- Closes eight 36 mm spanner holes in the flat outer wall of a track beam, to keep mud and stones out.
- Datum: the middle roller's axle; x forward, z up.
- Holes to cover: x −166, −98, 81 and 149, at z 49 and 93.
- Tapped M8 holes in the wall: x −277 and 197, at z 58 and 106.
- Below: round axle caps of 25 mm radius, centred at x −265, 0 and 265, z 0.
- Above: the wall starts to bend away at z 130.
- It comes off whenever the beam's bolts are checked, and gets scraped by rubble.
- 300 a year.

One flat plate over all eight holes is quicker to take off than eight plugs, and a stone can't knock it out. The free band on the wall runs from the caps' tops at z 25 to the bend at z 130. The plate takes z 28 to 124: it clears the caps by 3 mm, overlaps the lower holes by 3 mm, and lies wholly on the flat.

That makes it 510 × 96 mm with 8 mm corners. I cut it from 3 mm S355, which stands scraping and stays flat between screws 474 mm apart. Four 9 mm holes take M8 button screws, whose low heads give rubble little to catch. There is no bend and no gasket; it only has to keep dirt out.

The model, in build123d:

```python
"""Frame cover. The middle roller's axle lies at x 55, z 150 here; y 0 is the middle of the plate's thickness."""

import math
from build123d import *

CUT = Mode.SUBTRACT


def grid(across, up):
    return [(a, b) for a in across for b in up]


CLEAR = {3: 3.4, 4: 4.5, 5: 5.5, 6: 6.6, 8: 9, 10: 11, 12: 13.5, 16: 17.5}
FRAME_COVER, FRAME_COVER_T, FRAME_COVER_SCREWS = (-240, 270, 178, 274, 8), 3, grid((-222, 252), (208, 256))


def outline(nodes, plane=Plane.XZ):
    """A face through corners and round eyes, with straight tangents between them."""
    discs = [(Vector(n[0]), n[1]) if isinstance(n[0], tuple) else (Vector(n[:2]), 0) for n in nodes]
    runs = []
    for (a, ra), (b, rb) in zip(discs, discs[1:] + discs[:1]):
        out = (b - a).normalized().rotate(Axis.Z, -math.degrees(math.acos((ra - rb) / (b - a).length)))
        runs.append([a + out * ra, b + out * rb])
    ways, arcs = [(b - a).normalized() for a, b in runs], []
    for k, (node, (centre, eye)) in enumerate(zip(nodes, discs)):
        turn = math.atan2(ways[k - 1].cross(ways[k]).Z, ways[k - 1].dot(ways[k]))
        if eye:
            middle = centre + (runs[k - 1][1] - centre).rotate(Axis.Z, math.degrees(turn % math.tau) / 2)
            arcs.append(Edge.make_three_point_arc(runs[k - 1][1], middle, runs[k][0]))
        elif len(node) == 3:
            back = node[2] * math.tan(abs(turn) / 2)
            runs[k - 1][1], runs[k][0] = centre - ways[k - 1] * back, centre + ways[k] * back
            arcs.append(Edge.make_tangent_arc(runs[k - 1][1], ways[k - 1], runs[k][0]))
    face = Face(Wire.combine([Edge.make_line(a, b) for a, b in runs] + arcs, 1e-5)[0])
    return plane * (face if face.normal_at().Z > 0 else -face)


def rect(a0, a1, b0, b1, r=0, plane=Plane.XZ):
    return outline([(*corner, r) if r else corner for corner in ((a0, b0), (a1, b0), (a1, b1), (a0, b1))], plane)


def circles(centres, d, plane=Plane.XZ):
    return [plane * Pos(*centre) * Face(Wire.make_circle(d / 2)) for centre in centres]


with BuildPart() as cover:
    extrude(rect(*FRAME_COVER), FRAME_COVER_T / 2, both=True)
    extrude(circles(FRAME_COVER_SCREWS, CLEAR[8]), FRAME_COVER_T, both=True, mode=CUT)

result = cover.part
```
